This is the right-hand wall of a benchtop slide stainer, 200 a year, which closes the cabinet, holds the mains inlet and takes the foot of a gas spring that pushes with 150 N, 59 mm inside the wall. With x from the machine's middle, y back from the front and z up from the bench, its outer face is at x = 578, and it meets the floor's underside at z = 67, a front post at y = 32, the roof's wing at z = 673, the rear cover at y = 658 and a bulkhead at x = 576, y = 566 to 590. A trim hides everything beyond a radius of 182 mm about y = 240, z = 465, and has 10 mm screw bosses on a 197 mm radius there. The inlet's body, 27.1 × 47.1 mm, sits at y = 625, z = 250, and its catches suit a 2 mm panel; the outside is wiped with 70% ethanol.

A wall that joins five neighbours and carries a spring needs stiff edges with room for screws. It is cut from 2 mm DC01, the thickness the inlet's catches grip, and folded inward on four sides: 26 mm under the floor, 32 mm at the front post and under the roof, 24 mm at the rear cover. The flanges also stiffen the sheet against the spring's 150 N × 59 mm = 8.9 N·m.

Two millimetres would give an M4 screw fewer than three turns of thread, so seven holes in the front, top and rear flanges take clinch nuts. The floor and bulkhead are reached through plain 4.5 mm holes.

The upper front corner is a plain arc of 204 mm radius, since a brake can't fold a curved flange. The edge lies 22 mm under the trim and still backs the whole of each boss. The inlet's cut-out is 27.5 × 47.5 mm, 0.2 mm clear all round. Powder coating stands up to the ethanol.

The part in OpenSCAD (millimetres):

```openscad
// Right panel.

$fn = 96;
eps = 0.01;

T = 2;  // sheet of the cabinet and the wet parts
BOTTOM = 65;
TOP = 705;
DEPTH = 660;
HALF = 540;  // half width between the trims
SIDE = 578;  // half width over the side panels
ARCH = 240;  // radius of hood and trims
INSET = 32;  // the side panel's edge lies so far inside it
SPRING = TOP - ARCH;  // where the arch begins
FLOOR_T = 3;
FLOOR = BOTTOM + T + FLOOR_T;
FRONT_TOP = 373;
WALL = 588;  // wet face of the bulkhead
FOOT_PLATE_T = 12;
POST_Z0 = FLOOR + FOOT_PLATE_T + 2;
HINGE_Y = 400;
INLET_Y = 625;
INLET_Z = 250;
BOSS_R = ARCH - 43;
TRIM_BOSSES = [
    [43, 345],
    [ARCH - BOSS_R * cos(30), SPRING + BOSS_R / 2],
    [ARCH, SPRING + BOSS_R],
    [530, SPRING + BOSS_R]
];
SCREW_D = 4.5;
CLINCH_D = 5.4;  // holes for M4 clinch nuts
LIP = 10;  // part of each fold that lies in the side sheet

top = TOP - INSET;

// Arc about the centre of a fold whose outer corner is at the origin.
function bend(r, from, to, steps = 24) = [
    for (i = [0 : steps])
        let (a = from + (to - from) * i / steps)
        [-2 * T + r * cos(a), 2 * T + r * sin(a)]
];

// Profile of a folded edge: a flange towards -x and a lip towards +y.
module fold(width) {
    polygon(concat(
        [[-width, 0]],
        bend(2 * T, -90, 0),
        [[0, LIP], [-T, LIP]],
        bend(T, 0, -90),
        [[-width, T]]
    ));
}

// Hole through one sheet, upwards from the origin.
module hole(d) {
    translate([0, 0, -eps]) cylinder(d = d, h = T + 2 * eps);
}

module side_sheet() {
    translate([SIDE - T, 0, 0])
        rotate([90, 0, 90])
            linear_extrude(T)
                hull() {
                    polygon([
                        [INSET + 2 * T, BOTTOM + 2 * T],
                        [DEPTH - 3 * T, BOTTOM + 2 * T],
                        [DEPTH - 3 * T, top - 2 * T]
                    ]);
                    translate([ARCH, SPRING])
                        circle(ARCH - INSET - 2 * T, $fn = 360);
                }
}

module flanges() {
    // bottom
    translate([SIDE, DEPTH - 8, BOTTOM])
        rotate([90, 0, 0])
            linear_extrude(DEPTH - 8 - 40) fold(26);
    // top
    translate([SIDE, DEPTH - 8, top])
        rotate([90, 0, 0])
            linear_extrude(DEPTH - 8 - (HINGE_Y + 4))
                mirror([0, 1]) fold(SIDE - HALF - 6);
    // front
    translate([SIDE, INSET, POST_Z0])
        linear_extrude(FRONT_TOP - 8 - POST_Z0) fold(SIDE - HALF - 6);
    // rear
    translate([SIDE, DEPTH - T, FLOOR + 2])
        linear_extrude(top - 6 - (FLOOR + 2))
            mirror([0, 1]) fold(24);
}

difference() {
    union() {
        side_sheet();
        flanges();
    }

    // inlet
    translate([SIDE, INLET_Y, INLET_Z])
        cube([3 * T, 27.5, 47.5], center = true);

    // screws to the floor
    for (y = [100, 330, 550])
        translate([562, y, BOTTOM]) hole(SCREW_D);

    // screws to the bulkhead and the trim
    for (p = concat([[WALL - 12, 273]], TRIM_BOSSES))
        translate([SIDE - T, p[0], p[1]]) rotate([0, 90, 0]) hole(SCREW_D);

    // clinch nuts for the roof
    for (y = [430, 560])
        translate([558, y, top - T]) hole(CLINCH_D);

    // clinch nuts for the front
    for (z = [130, 300])
        translate([558, INSET + T, z]) rotate([90, 0, 0]) hole(CLINCH_D);

    // clinch nuts for the rear
    for (z = [160, 400, 640])
        translate([564, DEPTH - T, z]) rotate([90, 0, 0]) hole(CLINCH_D);
}
```
